This is the sliding part of a telescopic mast that lifts a warning lamp on a beach robot by 335.

The fixed tube has a bore of 36. At its top sits a guide collar, 25 long, bored 32.3; the collar's top face is zero. A thumb screw in it clamps the pole 13 below that face. When down, the lamp's holder rests on the collar, and its socket, bored 32.1, is bonded over the top 40 of the pole. A stop ring, 25 long and bored 32.1, is bonded round the pole with its upper face 360 below zero, in the lowered position. The fixed tube's floor is at 447 below.

A coiled lamp cable of 24 diameter must move freely inside. Someone will grab the lamp: take 200 N sideways, 450 above the collar when raised. Salt air. 20 a year.

The collar wants a 32 mm outside and the cable coil wants more than 24 inside. Drawn aluminium tube of 32 x 1.5 has a 29 bore, so the coil gets 2.5 all round. Aluminium is light to push up by hand and doesn't rust.

The hard case is the grab at full height: 200 N x 450 mm = 90 N m. The tube's section modulus is 1,047 mm³, so it sees 86 MPa, well below yield for 6063-T6.

For the length I add up what sits on it. The socket takes 40 above the collar. The stop ring ends 385 below, and 5 more give its bond a clean end. That makes 430, sawn square, and leaves 57 over the tube's floor when lowered.

There are no holes, so the thumb screw can clamp at any height. Black powder coat protects it; at 0.1 thick it still leaves 0.05 a side in the collar. But it makes the pole 32.2, too thick for the 32.1 bores of the socket and the stop ring, so the top 40 and the bottom 30 are masked and stay bare for the bonds.

CAD program (build123d, mm):

```python
"""Mast pole, drawn lowered. The collar's top face, the brief's zero, is at z = 735."""

from build123d import *

BASE = (Align.CENTER, Align.CENTER, Align.MIN)
CUT = Mode.SUBTRACT
POLE_D = 32
POLE_Z = (345, 775)
POLE_WALL = 1.5


def barrel(d, z0, z1, at=Pos(), mode=Mode.ADD):
    with Locations(at * Pos(0, 0, z0)):
        Cylinder(d / 2, z1 - z0, align=BASE, mode=mode)


def round_tube(d, wall, z0, z1):
    with BuildPart() as part:
        barrel(d, z0, z1)
        barrel(d - 2 * wall, z0, z1, mode=CUT)
    return part.part


result = round_tube(POLE_D, POLE_WALL, *POLE_Z)
```
